Each roller of a mecanum wheel turns on a hollow sleeve held between two metal tabs. The axle goes through all three and clamps them together.

- Tabs: 2.28 mm thick, inner faces 49.4 mm apart, holes 3.2 mm.
- Sleeve: 49.4 mm long, bore 3.2 mm.
- Fastening: an M3 locknut, 4 mm high, at each end, with its thread fully used.
- The axle is pushed in lengthwise after the roller is in place.
- Its ends must stay within 33.5 mm of the roller's middle, or they stand out of the wheel's side.
- Load: up to 75 N across the axle, at worst all at one tab.
- Dry indoor rooms. 14,400 a year.

At 14,400 a year, the axle should come off a wire machine without turning. It is a plain stud of 304 stainless, which needs no plating after the threads are rolled. The wire is cut, pointed, and rolled with a thread at both ends.

The wire is 2.68 mm, because rolling raises the thread's crests to 3 mm. The plain middle then passes easily through the 3.2 mm sleeve, and with no head the stud can go in from either end.

The length is a sum: 54 mm over the tabs and 8 mm for the nuts make 62 mm. At 63.6 mm the stud shows 0.8 mm beyond each nut and stays 1.7 mm inside the limit.

Each thread is 8 mm long and starts just inside the tab, so the nut can always run down to it. Should the clamping slip, 75 N on the thread's 4.5 mm2 root is 17 MPa in shear.

The model, in CadQuery:

```python
"""Roller axle. A stud, threaded at both ends."""

import cadquery as cq

AXLE_L, AXLE_THREAD_L, AXLE_THREAD, AXLE_BLANK = 63.6, 8, 3, 2.68  # the threads are rolled from the blank

end, run_out = AXLE_L / 2, AXLE_L / 2 - AXLE_THREAD_L
axle = (
    cq.Workplane("XZ")
    .polyline([
        (0, 0),
        (AXLE_BLANK / 2, 0),
        (AXLE_BLANK / 2, run_out - 0.1),
        (AXLE_THREAD / 2, run_out),
        (AXLE_THREAD / 2, end - 0.3),
        (AXLE_THREAD / 2 - 0.3, end),
        (0, end),
    ])
    .close()
    .revolve(360, (0, 0, 0), (0, 1, 0))
    .mirror("XY", union=True)
)

result = axle
```
